Top half of a benchtop slide stainer's housing, over mains wiring and wet parts. In mm: x back from the front, y from the centre, z from the bench.
- Lower housing: seam at z 105, outline 445 × 472, corners R30 front and R14 rear; its lip stands 3 high, set in 1.7.
- Frame tabs with M3 nuts: (193, ±175), top z 186; (432, ±99 and ±129), top z 190.
- Lid hinges: feet at z 193, pins at x 444, z 200. Lid 236 long, up to 392 wide, sloping 3° forward.
- Hand access: track x 76–187, y ±183; pumps x 214–305, y ±165; reagent well x 305–386, y ±188.
- Button, 16 thread: (224, −189). Two 5 mm lamps: (159 and 151, −201), facing 45° forward.
- Lift-off middle cover: seat x 144–209, y ±190, sunk 3.
- Cover magnets 6 × 2: (157, 181, 176), (177, −181, 189).
- Separate trim band round front and side edges.
- Ethanol wiping; flame-retardant; 1,000 a year.

The shell must close over mains, locate a lid and leave two large openings. PC-ABS V0 gives the flame rating, and injection moulding forms the outer face and all the seats in one piece.

The wall is 3 mm, which just fills the height between the frame tabs and the hinge feet. The sides lean in 1° so that the part leaves an upward-opening mould. Hinge, screw and button seats are sunk from above for the same reason. Only the lamp holes lie across the pull, so they are drilled afterwards.

At the seam the wall is halved to lap the lower lip with about 0.2 mm of play sideways. Upward there is 0.5 mm: the rebate ends at z 108.5 and the lip at z 108, so that the shell stands on the frame tabs alone. A rebate that ended at z 108 would meet the lip just as the shell meets the tabs, and scatter in the folded frame would leave it standing on one and strained by the screws at the other. A 0.6 mm reveal hides small differences between the two outlines.

The trim band sits in a recess 5 mm deep, measured vertically. The inside steps in behind it, leaving 3.8 mm vertically, about 2.7 mm through the 45° bevel and 2.1 mm where the bevel climbs beside the slope. A sunk ledge carries the closed lid, with a scoop at its front edge for fingers.

The model, in CadQuery:

```python
"""Upper shell."""

from math import hypot, radians, sqrt, tan
import cadquery as cq

WALL, DRAFT = 3, 1
SEAM = 105
APRON = 160
ROOF = 215
LAP, REVEAL = 3, 0.6
LIP_PLAY = 0.5  # above the lower lip, for the scatter of the folded frame
FRONT_BOW, SIDE_BOW, WIDEST = 2300, 2800, 236
SEAM_PLAN = (0, 236, 445, 30, 14)
UPPER_EDGE = ((21, 214, 450, 8, 8), ((142, APRON), (174, 192), (305, 202), (452, 206)), (8, 28))
LOWER_EDGE = ((3, 233, 450, 27, 8), ((145, 142), (178, 175), (305, 184), (452, 188)), (25, 12))
BAND_DEPTH, BEVEL_DEPTH = 5, 8.8
BAY_FRONT, BAY_HALF, BAY_LIP = 66, 190, 4.5
BAR_FRONT, SEAT_HALF = 187, 183
LUGS, LUG_D = [(157, 181, 176), (177, -181, 189)], 15
BUTTON_AT = (224, -189, 195)
BUTTON_D = 16
LAMPS, LAMP_D, SLOPE_OUT = [(159, -201, 177), (151, -201, 169)], 5, (-1, 0, 1)
SHELL_SCREWS, SHELL_SEAT = [(193, 175), (193, -175)], 189
HINGE_X, HINGE_Z, HINGE_YS, HINGE_LONG = 444, 200, (-114, 114), 40
HINGE_SEAT = 193
HINGE_HOLES = (-15, 15)
HINGE_INSET = 12
HINGE_SCREWS = [(HINGE_X - HINGE_INSET, y + dy) for y in HINGE_YS for dy in HINGE_HOLES]
LID_TILT = 3
LID_LIFT = 5
LID_LONG, LID_STEP, LID_HALF, LID_NARROW, LID_TAB = 236, 145, 196, 171, 46
WELL_BACK = 386
WELL_HALF = 188
CLEAR = {3: 3.4, 4: 4.5}


def lean(height, angle=DRAFT):
    return height * tan(radians(angle))


def sag(offset, radius):
    return radius - sqrt(radius ** 2 - offset ** 2)


def rounded(outline, radius, pick=lambda v: True):
    """The outline with the picked corners rounded."""
    face = cq.Face.makeFromWires(outline)
    return face.fillet2D(radius, [v for v in face.Vertices() if pick(v)]).outerWire()


def flared(outline, z, height, angle=DRAFT):
    """A body that stands on the outline at z and widens by angle on its way up."""
    top = outline.offset2D(lean(height, angle), "intersection")[0]
    return cq.Solid.makeLoft(
        [outline.moved(cq.Location((0, 0, z))), top.moved(cq.Location((0, 0, z + height)))], True
    )


def block(x, y, z, radius=0, angle=DRAFT):
    """A block that runs from z[0] to z[1] and widens by angle on its way."""
    outline = cq.Wire.makePolygon([(x[0], y[0]), (x[1], y[0]), (x[1], y[1]), (x[0], y[1])], close=True)
    if radius:
        outline = rounded(outline, radius)
    return flared(outline, z[0], z[1] - z[0], angle)


def peg(point, d, height, taper=0, axis=(0, 0, 1)):
    """A round boss that stands on the point and narrows by taper."""
    direction = cq.Vector(*axis) * (1 if height > 0 else -1)
    height = abs(height)
    if taper:
        return cq.Solid.makeCone(d / 2, d / 2 - lean(height, taper), height, cq.Vector(*point), direction)
    return cq.Solid.makeCylinder(d / 2, height, cq.Vector(*point), direction)


def corners(sizes):
    """Front and rear corner of a plan, before they are rounded."""
    front, half, rear = sizes[:3]
    x = front
    for _ in range(6):
        y = half - sag(x - WIDEST, SIDE_BOW)
        x = front + sag(y, FRONT_BOW)
    return (x, y), (rear, half - sag(rear - WIDEST, SIDE_BOW))


def plan(sizes, inset=0):
    """The housing from above: bowed front and sides, a straight back."""
    front, half, rear, front_r, rear_r = sizes[0] + inset, *(v - inset for v in sizes[1:])
    (x0, y0), (x1, y1) = corners((front, half, rear))
    outline = (
        cq.Workplane()
        .moveTo(x0, y0)
        .threePointArc((front, 0), (x0, -y0))
        .threePointArc((WIDEST, -half), (x1, -y1))
        .lineTo(x1, y1)
        .threePointArc((WIDEST, half), (x0, y0))
        .close()
        .val()
    )
    outline = rounded(outline, front_r, lambda v: v.X < WIDEST)
    return rounded(outline, rear_r, lambda v: v.X > x1 - 0.01)


def walls(levels):
    """A ruled body through (z, plan, inset)."""
    return cq.Solid.makeLoft(
        [plan(sizes, inset).moved(cq.Location((0, 0, z))) for z, sizes, inset in levels], True
    )


def side_view(edge, inset=0):
    """The stepped top from the side: apron, slope and crown."""
    (foot, head, middle, end), (foot_r, head_r) = edge[1:]
    foot, head = [(x + lean(inset, 22.5), z - inset) for x, z in (foot, head)]
    middle, end = [(x, z - inset) for x, z in (middle, end)]
    outline = (
        cq.Workplane()
        .moveTo(*end)
        .lineTo(end[0], 0)
        .lineTo(-60, 0)
        .lineTo(-60, foot[1])
        .lineTo(*foot)
        .lineTo(*head)
        .threePointArc(middle, end)
        .close()
        .val()
    )
    for corner, radius in ((foot, foot_r + inset), (head, head_r - inset)):
        outline = rounded(outline, radius, lambda v: hypot(v.X - corner[0], v.Y - corner[1]) < 0.01)
    return outline


def under_top(inset):
    side = cq.Face.makeFromWires(side_view(UPPER_EDGE, inset))
    return cq.Solid.extrudeLinear(side.moved(cq.Location((0, -300, 0), (1, 0, 0), 90)), cq.Vector(0, 600, 0))


def bevel_edge(edge):
    """Points on each stretch of one edge of the bevel, from the rear right round the front to the rear left."""
    def spots(curve, key):
        return sorted((curve.positionAt(i / 6) for i in range(7)), key=key)

    bow, *rounds = sorted(plan(edge[0]).Edges(), key=lambda e: e.Center().x)[:3]
    corner = spots(max(rounds, key=lambda e: e.Center().y), lambda p: p.y)
    z = edge[1][0][1]
    top = sorted(
        (e for e in side_view(edge).Edges() if e.Center().x > 100 and e.Center().y > SEAM + 30),
        key=lambda e: e.Center().x,
    )
    rows = [[(p.x, p.y) for p in spots(e, lambda p: p.x)] for e in top]
    apron = [(corner[-1].x + (rows[0][0][0] - corner[-1].x) * i / 6, z) for i in range(7)]
    left = [[cq.Vector(p.x, p.y, z) for p in corner]] + [
        [cq.Vector(x, edge[0][1] - sag(x - WIDEST, SIDE_BOW), h) for x, h in row] for row in [apron] + rows
    ]
    right = [[cq.Vector(p.x, -p.y, p.z) for p in row[::-1]] for row in left[::-1]]
    return right + [[cq.Vector(p.x, p.y, z) for p in spots(bow, lambda p: p.y)]] + left


def along_bevel(section):
    """A section carried round the bevel. Its points are (share of the way from the upper to the lower edge, height above the bevel)."""
    stretches = list(zip(bevel_edge(UPPER_EDGE), bevel_edge(LOWER_EDGE)))
    rails = [
        [
            cq.Edge.makeSpline(
                [a + (b - a) * share + cq.Vector(0, 0, rise) for a, b in zip(upper, lower)],
                parameters=list(range(7)),
            )
            for upper, lower in stretches
        ]
        for share, rise in section
    ]
    skin = [
        cq.Face.makeRuledSurface(a, b)
        for one, other in zip(rails, rails[1:] + rails[:1])
        for a, b in zip(one, other)
    ]
    ends = [
        cq.Face.makeFromWires(cq.Wire.makePolygon(points, close=True))
        for points in ([rail[0].startPoint() for rail in rails], [rail[-1].endPoint() for rail in rails])
    ]
    return cq.Solid.makeSolid(cq.Shell.makeShell(skin + ends)).fix()


LID_PLACE = cq.Location((HINGE_X, 0, HINGE_Z), (0, 1, 0), -LID_TILT)


def lid_outline(grow, back):
    step, front = -LID_STEP - grow, -LID_LONG - grow
    half = [(back, LID_HALF + grow), (step, LID_HALF + grow), (step, LID_NARROW + grow), (front, LID_NARROW + grow)]
    outline = cq.Wire.makePolygon(half + [(x, -y) for x, y in half[::-1]], close=True)
    outline = rounded(outline, 6, lambda v: abs(v.X - step) < 0.01)
    return rounded(outline, 2 + grow, lambda v: abs(v.X - front) < 0.01)


def shell_form(inset):
    """The upper shell as a solid body: its outside, or with an inset its inside."""
    low = SEAM + REVEAL - inset
    # the seat of the lift-off middle cover
    seat = cq.Workplane(
        obj=block((130, HINGE_X - LID_LONG + 1 + inset), (-BAY_HALF - inset, BAY_HALF + inset), (APRON - 10, ROOF))
    ).cut(under_top(WALL + inset))
    if inset:
        bevel = along_bevel([(-0.14, -BEVEL_DEPTH), (1.3, -BEVEL_DEPTH), (1.3, 60), (-0.2, 40)])
    else:
        bevel = along_bevel([(0, -BAND_DEPTH), (0.995, -BAND_DEPTH), (1, 0), (1.3, 3), (1.3, 60), (-0.03, 20)])
    form = (
        cq.Workplane(obj=walls([(z, SEAM_PLAN, inset + lean(z - SEAM)) for z in (low, ROOF)]))
        .intersect(under_top(inset))
        .cut(bevel)
        .cut(seat)
        .cut(flared(lid_outline(0.7 + inset, 20), LID_LIFT - inset, 20, 2).moved(LID_PLACE))
    )
    # finger scoop
    half = LID_TAB / 2 + 2 + inset
    form = form.cut(block((BAR_FRONT - 9, 222), (-half, half), (SHELL_SEAT - 1 - inset, ROOF), angle=5))
    for y in HINGE_YS:
        half = HINGE_LONG / 2 + 1 + inset
        form = form.cut(
            block((HINGE_X - 20 - inset, HINGE_X + 20), (y - half, y + half), (HINGE_SEAT - inset, ROOF), angle=2)
        )
    form = form.cut(peg((*BUTTON_AT[:2], BUTTON_AT[2] - inset), 22 + inset, 8, -20))
    for x, y in SHELL_SCREWS:
        form = form.cut(peg((x, y, SHELL_SEAT - inset), 8 + inset, 8, -5))
    for x, y, z in LUGS:
        form = form.union(peg((x, y, z - inset), LUG_D - 2 * inset, -25, -2))
    return form


def bay_outline():
    """The bay and the seat behind it, clear of the lugs."""
    half = BAY_HALF + 0.3
    r = LUG_D / 2 + 2
    (left_x, left_y), (right_x, right_y) = [lug[:2] for lug in LUGS]
    left_run = sqrt(r ** 2 - (SEAT_HALF - left_y) ** 2)
    right_run = sqrt(r ** 2 - (SEAT_HALF + right_y) ** 2)
    outline = (
        cq.Workplane()
        .moveTo(BAY_FRONT, -half)
        .lineTo(144, -half)
        .lineTo(144, -SEAT_HALF)
        .lineTo(right_x - right_run, -SEAT_HALF)
        .threePointArc((right_x - r * sqrt(0.5), right_y + r * sqrt(0.5)), (right_x, right_y + r))
        .lineTo(BAR_FRONT, right_y + r)
        .lineTo(BAR_FRONT, SEAT_HALF)
        .lineTo(left_x + left_run, SEAT_HALF)
        .threePointArc((left_x, left_y - r), (left_x - left_run, SEAT_HALF))
        .lineTo(144, SEAT_HALF)
        .lineTo(144, half)
        .lineTo(BAY_FRONT, half)
        .close()
        .val()
    )
    return rounded(outline, 2, lambda v: abs(v.Y) > BAY_HALF)


def hatch_outline():
    narrow = LID_NARROW - 6
    half = [(214, narrow), (305, narrow), (305, WELL_HALF), (WELL_BACK, WELL_HALF)]
    return rounded(cq.Wire.makePolygon(half + [(x, -y) for x, y in half[::-1]], close=True), 4)


def shell_outside():
    body = (
        shell_form(0)
        .cut(flared(bay_outline(), APRON - 10, 50))
        .cut(flared(hatch_outline(), 180, 30))
        .cut(peg(BUTTON_AT, BUTTON_D + 0.3, -5))
    )
    for x, y in SHELL_SCREWS:
        body = body.cut(peg((x, y, SHELL_SEAT), CLEAR[3], -5))
    for x, y in HINGE_SCREWS:
        body = body.cut(peg((x, y, HINGE_SEAT), CLEAR[3], -5))
    for lug in LUGS:
        body = body.cut(peg(lug, 6.1, -2))
    return body


def shell_room():
    return (
        shell_form(WALL)
        .union(walls([(SEAM - 5, SEAM_PLAN, WALL / 2 - 0.2), (SEAM + LAP + LIP_PLAY, SEAM_PLAN, WALL / 2)]))
        .cut(block((BAY_FRONT - 2.5, 136), (-BAY_HALF - 2.5, BAY_HALF + 2.5), (APRON - BAY_LIP, APRON), 3))
    )


result = shell_outside().cut(shell_room())
for lamp in LAMPS:
    start = cq.Vector(*lamp) + cq.Vector(*SLOPE_OUT).normalized()
    result = result.cut(peg(start.toTuple(), LAMP_D, -WALL - 2, axis=SLOPE_OUT))
```
